A drone's upper deck carries its battery, computer and GPS unit. Datum: deck centre, x left, y aft, mm.

- Rests on four M3 posts at (±21, ±33).
- Battery 40 × 82 mm, centred at (0, 14), on two tape strips 10 × 74 mm at x = ±12.5 that need unbroken support. A knock pushes it sideways with 74 N.
- Two 20 mm straps pass down beside the battery at y = −12 and 36.
- Computer: M2.5 at (±11.5, −95) and (±11.5, −37), with plugs underneath.
- GPS posts: M3 at (0, 69.5) and (0, 78); their lead's 8 mm grommet at (4, 60).
- Antenna studs: M5 at (13, 90) and (18, 73).
- Camera walls below have tabs 7 mm long in y, 2 mm thick and 2 mm high, at x = −17.5, −4.8 and 17.5, y = −92 and −74.
- Keep it light. Yearly need: 500.

A flat 2 mm plate of 7075-T6, routed, serves all these units without bends or inserts. At 2 mm the camera walls' tabs end flush with its top. Their slots are 0.15 mm larger than the tabs, with reliefs where the cutter can't make square corners.

The waist is 52 mm wide. Strap slots at x = ±24.7 clear the battery but would leave 0.05 mm of edge there, so the plate swells to 57 mm at each strap.

At the brief's y = 36 the rear strap couldn't cross under the deck: it would need y = 26 to 46, and the 5 mm thick posts stand in its way from y = 30.5 to 35.5. So the rear strap, its slots and their swell lie at y = 19, a departure from the brief that the lead engineer has to agree to. There the strap passes 1.5 mm ahead of the posts, and the battery's centre still lies between the two straps. Between the rear slots and the post holes 2.8 mm of plate remains, where y = 36 would leave 0.85 mm.

Three 13 mm wide windows save mass along the middle and stop 1 mm short of the tape strips. A fourth, 16 × 24 mm, lets leads up to the computer's plugs. The computer's holes are short slots, which take up spread in its board.

The part in CadQuery (millimetres):

```python
"""Top plate."""

import cadquery as cq

M3_CLEAR = 3.2
M25_CLEAR = 2.7
PLATE_T = 2
EDGE_BREAK = 0.4
POCKET_R = 3.2
TAB_PLAY = 0.15
RELIEF_R = 0.85
SLOT_RELIEF = (0.78, 0.28)  # from the end and from the side; the reliefs lie in the long sides, so that the ends locate the tab
STANDOFF_GRID = (42, 66)
TOP_L, TOP_W, TOP_WAIST_W, TOP_TAIL_W, TOP_NOSE_W, TOP_END_R = 210, 57, 52, 48.5, 50, 22
TOP_NOSE_TAPER, TOP_TAIL_STEP = -60, (67, 75)
STRAP_Y, STRAP_X, STRAP_SLOT, STRAP_EAR, EAR_RAMP = (-12, 19), 24.7, (22, 2.5), 21, 3.5  # for 20 mm straps, which cross under the deck between the posts
TOP_WINDOWS = [(-12, 13, 22), (14, 13, 22), (40, 13, 22), (-54, 16, 24)]  # y, width, length
TOP_SPARE, TOP_TAIL_SLOT, TOP_TAIL_SLOT_L = (7, 80), (9.5, 95.5), 6
GPS_WAY = (4, 60)
GPS_WAY_D = 8
CAGE_Y = -85
SMALL_BAY = 10.7
LARGE_BAY = 20.3
CAGE_X = (SMALL_BAY + LARGE_BAY) / 2 + PLATE_T
DIVIDER_X = -CAGE_X + SMALL_BAY + PLATE_T
UPRIGHTS_X = (-CAGE_X, DIVIDER_X, CAGE_X)
UPPER_TABS = (-7, 11)
CAGE_TAB = 7
GPS_POSTS = [(0, 69.5), (0, 78)]
ANTENNAS = [(13, 90, 59), (18, 73, -20)]  # x, y, heading
M5_CLEAR = 5.2
COMPUTER_Y = -66
COMPUTER_GRID = (23, 58)
COMPUTER_SLOT_L = 4.5


def grid(w, l, y=0):
    return [(sx * w / 2, y + sy * l / 2) for sy in (-1, 1) for sx in (-1, 1)]


def both_sides(half):
    return half + [(-x, y) for x, y in reversed(half)]


def tab_slot(length):
    """The slot for a tab, along y, with its corners relieved for the cutter."""
    w, l = PLATE_T + TAB_PLAY, length + TAB_PLAY
    return (
        cq.Sketch()
        .rect(w, l)
        .push(grid(w - 2 * SLOT_RELIEF[1], l - 2 * SLOT_RELIEF[0]))
        .circle(RELIEF_R)
        .reset()
        .clean()
    )


waist, tail = TOP_WAIST_W / 2, TOP_TAIL_W / 2
half = [(TOP_NOSE_W / 2, -TOP_L / 2), (waist, TOP_NOSE_TAPER)]
for y in STRAP_Y:
    a, b = y - STRAP_EAR / 2, y + STRAP_EAR / 2
    half += [(waist, a - EAR_RAMP), (TOP_W / 2, a), (TOP_W / 2, b), (waist, b + EAR_RAMP)]
half += [(waist, TOP_TAIL_STEP[0]), (tail, TOP_TAIL_STEP[1]), (tail, TOP_L / 2)]
outline = both_sides(half)
slot = tab_slot(CAGE_TAB)

plan = (
    cq.Sketch()
    .polygon(outline + outline[:1])
    .vertices("not (<Y or >Y)")
    .fillet(POCKET_R)
    .reset()
    .vertices("<Y or >Y")
    .fillet(TOP_END_R)
    .reset()
)
p = cq.Workplane("XY").placeSketch(plan).extrude(PLATE_T)
for y, w, l in TOP_WINDOWS:
    window = (
        cq.Workplane("XY")
        .box(w, l, PLATE_T, centered=(True, True, False))
        .edges("|Z")
        .fillet(POCKET_R)
    )
    p = p.cut(window.translate((0, y, 0)))
p = p.pushPoints([GPS_WAY]).circle(GPS_WAY_D / 2).cutBlind(PLATE_T)
p = p.faces(">Z").edges().chamfer(EDGE_BREAK)

p = (
    p.pushPoints([(k * STRAP_X, y) for k in (-1, 1) for y in STRAP_Y])
    .slot2D(*STRAP_SLOT, 90)
    .cutBlind(PLATE_T)
    .pushPoints(grid(*COMPUTER_GRID, COMPUTER_Y))
    .slot2D(COMPUTER_SLOT_L, M25_CLEAR, 90)
    .cutBlind(PLATE_T)
    .pushPoints(both_sides([TOP_TAIL_SLOT]))
    .slot2D(TOP_TAIL_SLOT_L, M25_CLEAR, 90)
    .cutBlind(PLATE_T)
    .pushPoints(grid(*STANDOFF_GRID) + GPS_POSTS + both_sides([TOP_SPARE]))
    .circle(M3_CLEAR / 2)
    .cutBlind(PLATE_T)
    .pushPoints([(x, CAGE_Y + y) for x in UPRIGHTS_X for y in UPPER_TABS])
    .placeSketch(slot)
    .cutBlind(PLATE_T)
    .pushPoints([(x, y) for x, y, _ in ANTENNAS])
    .circle(M5_CLEAR / 2)
    .cutBlind(PLATE_T)
)

result = p
```
